A quadcopter's battery tray lies across two carbon rails, each 10 mm in diameter. One clamp design has to do two jobs: four carry the tray, and four sit on the rails as collars that stop them sliding through their rubber mounts.

Datum: the rail's axis, z up, x toward the tray's middle.
- The tray's underside is at z = 7.5. Its M3 screw hole is at x = 11.2.
- As a collar, the clamp sits between a rubber mount and the tray's edge, which are 13 mm apart along the rail.
- A hard landing puts 20 N on each tray clamp, downward.
- It must slide along the rail for trimming, then grip without cutting the carbon.
- Quantity: 8,000 a year, both uses together.

One M3 screw can hold the tray and close the clamp, so I put the slit beside the rail, across the screw's path. The clip is a ring with two lugs, each 3 mm thick, with 1.6 mm between them. The screw passes through the tray and both lugs and pulls them together. Without a tray, the same screw makes it a collar.

The upper lug is flat at z = 7.5, 0.1 mm above the ring's top, so the tray rests on it. At 8 mm wide the clip fits the 13 mm gap with room to slide.

Unfilled PA6 suits it. The ring, 2.4 mm thick, bends round the rail without cracking, and there is no glass to scratch the carbon. Injection moulding pays at 8,000 a year, and the shared design needs one mould. The mould opens along the rail; a side pin forms the 3.4 mm screw hole. Small chamfers at the bore help it onto the rail.

The model, in build123d:

```python
"""Tray clip. The rail runs along y; one screw draws the two lugs together. It carries the tray, or stands alone as a stop collar."""

from build123d import *

DRAFT = 1
M3_CLEAR = 3.4
EDGE = 0.3
BLOCK_DRAFT = 0.5
SLIT = 1.6
RAIL_D = 10
CLIP_OUTSIDE, CLIP_W, CLIP_SCREW_X, CLIP_END, CLIP_LUG = 15, 8, 11.2, 15.5, 3


def outline(points, plane=Plane.XY, corner=0, inset=0):
    anticlockwise = sum(a[0] * b[1] - a[1] * b[0] for a, b in zip(points, [*points[1:], points[0]])) > 0
    with BuildSketch(plane) as sketch:
        Polygon(*(points if anticlockwise else points[::-1]), align=None)
        if inset:
            offset(amount=-inset, kind=Kind.INTERSECTION)
        if corner:
            fillet(sketch.vertices(), corner)
    return sketch.sketch


def circles(d, places=((0, 0),), plane=Plane.XY):
    with BuildSketch(plane) as sketch:
        with Locations(*places):
            Circle(d / 2)
    return sketch.sketch


def rectangle(x0, x1, y0, y1):
    return [(x0, y0), (x1, y0), (x1, y1), (x0, y1)]


def lead_in(d, face, places=((0, 0),), size=EDGE):
    """The cone that chamfers a bore's mouth in a face."""
    with BuildPart() as cone:
        extrude(circles(d + 2 * size, places, face), -2 * size, taper=45)
    return cone.part


CLIP_LOW = CLIP_OUTSIDE / 2 - 2 * CLIP_LUG - SLIT

top = CLIP_OUTSIDE / 2
with BuildPart() as clip:
    extrude(circles(CLIP_OUTSIDE - 0.2, plane=Plane.XZ), CLIP_W / 2, both=True, taper=DRAFT)
    extrude(outline(rectangle(0, CLIP_END, CLIP_LOW, top), Plane.XZ), CLIP_W / 2, both=True, taper=BLOCK_DRAFT)
    extrude(circles(RAIL_D, plane=Plane.XZ), CLIP_W / 2, both=True, mode=Mode.SUBTRACT)
    for side in (1, -1):
        add(lead_in(RAIL_D, Plane((0, side * CLIP_W / 2, 0), z_dir=(0, side, 0))), mode=Mode.SUBTRACT)
    extrude(outline(rectangle(0, CLIP_END + 1, top - CLIP_LUG - SLIT, top - CLIP_LUG), Plane.XZ), CLIP_W / 2, both=True, taper=-BLOCK_DRAFT, mode=Mode.SUBTRACT)
    extrude(circles(M3_CLEAR, [(CLIP_SCREW_X, 0)]), CLIP_OUTSIDE, both=True, mode=Mode.SUBTRACT)

result = clip.part
```
